A gearmotor drives the worm of a monitor's swivel. Between motor and housing goes a piece that centres the motor and holds the worm's end bearing. We need 80 a year.

Heights in mm from the housing's face, outward positive:
- Housing bore: 28.5 down to -25, with an M30 x 1.5 thread cut in it to -20, then 28 for the bearing.
- Bearing 12 x 28 x 8; its outer ring must be held at -26, its inner ring left free.
- The worm's 11.8 shaft ends at +4.
- Motor face at +14: flange 70 square, holes for M5 at 58 x 58, pilot 26 x 2.
- The housing takes four M5 screws on a 40 circle, on the diagonals of the motor's flange.

Loads: 8 N m from the motor and 3.6 kN of worm thrust outward. Outdoors, wet.

Three things must share one axis: housing bore, bearing and motor pilot. That calls for a turned piece, with the square flange milled afterwards. 6061 is strong enough and, anodised, stands the weather.

A 28.46 spigot passes the thread and centres in the 28.5 bore below it. Its nose reaches -26 and touches only the outer ring; a 1 mm step keeps it off the inner one. The shaft passes through a 12 bore, and a 26 recess, 3 deep, takes the motor's pilot.

The worm's thrust pulls on the four M5 screws: 3,600 / (4 x 14.2) = 63 MPa. Their heads would foul the motor, so they are sunk to 8.5 above the housing and end below the motor's face.

Under the 8 mm flange the body is only 50 across. The motor's four screws go into threads in the flange's corners.

CAD program (FreeCAD, mm):

```python
"""Motor adapter."""

import math
import FreeCAD as App
import Part
from FreeCAD import Vector


def polar(r, degrees):
    return r * math.cos(math.radians(degrees)), r * math.sin(math.radians(degrees))


def ring_of(pcd, count, first=0):
    return [polar(pcd / 2, first + 360 * k / count) for k in range(count)]


def corners(x, y, centre=(0, 0)):
    return [(centre[0] + a * x / 2, centre[1] + b * y / 2) for a in SIDES for b in SIDES]


CLEAR = {3: 3.4, 4: 4.5, 5: 5.5, 6: 6.6, 8: 9, 10: 11, 12: 13.5, 16: 17.5, 20: 22}  # clearance holes, ISO 273
SIDES = (-1, 1)
WORM_BEARING, WORM_SHOULDER = (12, 28, 8), 52  # 7001
BOSS_Y = 86
GEARMOTOR_D = 70
GEARMOTOR_Y = 100
GEARMOTOR_PILOT = 26
GEARMOTOR_FLANGE = 8
GEARMOTOR_SCREWS = corners(58, 58)
ADAPTER_SCREWS = ring_of(40, 4, 45)
ADAPTER_SEAT = 8.5


def turned(points):
    """Revolves (radius, height) points about the Z axis."""
    wire = Part.makePolygon([Vector(r, 0, z) for r, z in points + points[:1]])
    return Part.Face(wire).revolve(Vector(0, 0, 0), Vector(0, 0, 1), 360)


def holes(d, spots, z0=-200, z1=200):
    return [Part.makeCylinder(d / 2, z1 - z0, Vector(x, y, z0)) for x, y in spots]


def slab(length, width, z0, z1, r):
    box = Part.makeBox(length, width, z1 - z0, Vector(-length / 2, -width / 2, z0))
    upright = [e for e in box.Edges if e.BoundBox.ZLength > (z1 - z0) / 2]
    return box.makeFillet(r, upright)


PLUG_NOSE = WORM_SHOULDER + WORM_BEARING[2] - BOSS_Y


def bore_plug(outside):
    """Stands in the housing from z = 0 and bears on a bearing's outer ring."""
    return turned([(6, PLUG_NOSE + 2.5), (6.6, PLUG_NOSE + 1), (11.5, PLUG_NOSE + 1), (11.5, PLUG_NOSE), (13.4, PLUG_NOSE), (13.9, PLUG_NOSE + 0.5), *outside])


def make_motor_adapter():
    """Its spigot centres it in the worm's bore; four sunk screws take the motor's torque and the worm's thrust."""
    top, pilot = GEARMOTOR_Y - BOSS_Y, GEARMOTOR_PILOT / 2
    p = bore_plug([(13.9, -24), (14.23, -23), (14.23, 0), (25, 0), (25, top), (0, top), (0, PLUG_NOSE + 2.5)])
    p = p.fuse(slab(GEARMOTOR_D, GEARMOTOR_D, top - GEARMOTOR_FLANGE, top, 6)).removeSplitter()
    p = p.cut(turned([(0, PLUG_NOSE), (6, PLUG_NOSE), (6, top - 3), (pilot, top - 3), (pilot, top - 0.5), (pilot + 0.5, top), (0, top)]))
    p = p.cut(holes(CLEAR[5], ADAPTER_SCREWS))
    p = p.cut(holes(9, ADAPTER_SCREWS, ADAPTER_SEAT, top))
    p = p.cut(holes(5, GEARMOTOR_SCREWS))
    return p.removeSplitter()


result = make_motor_adapter()
Part.show(result)
```
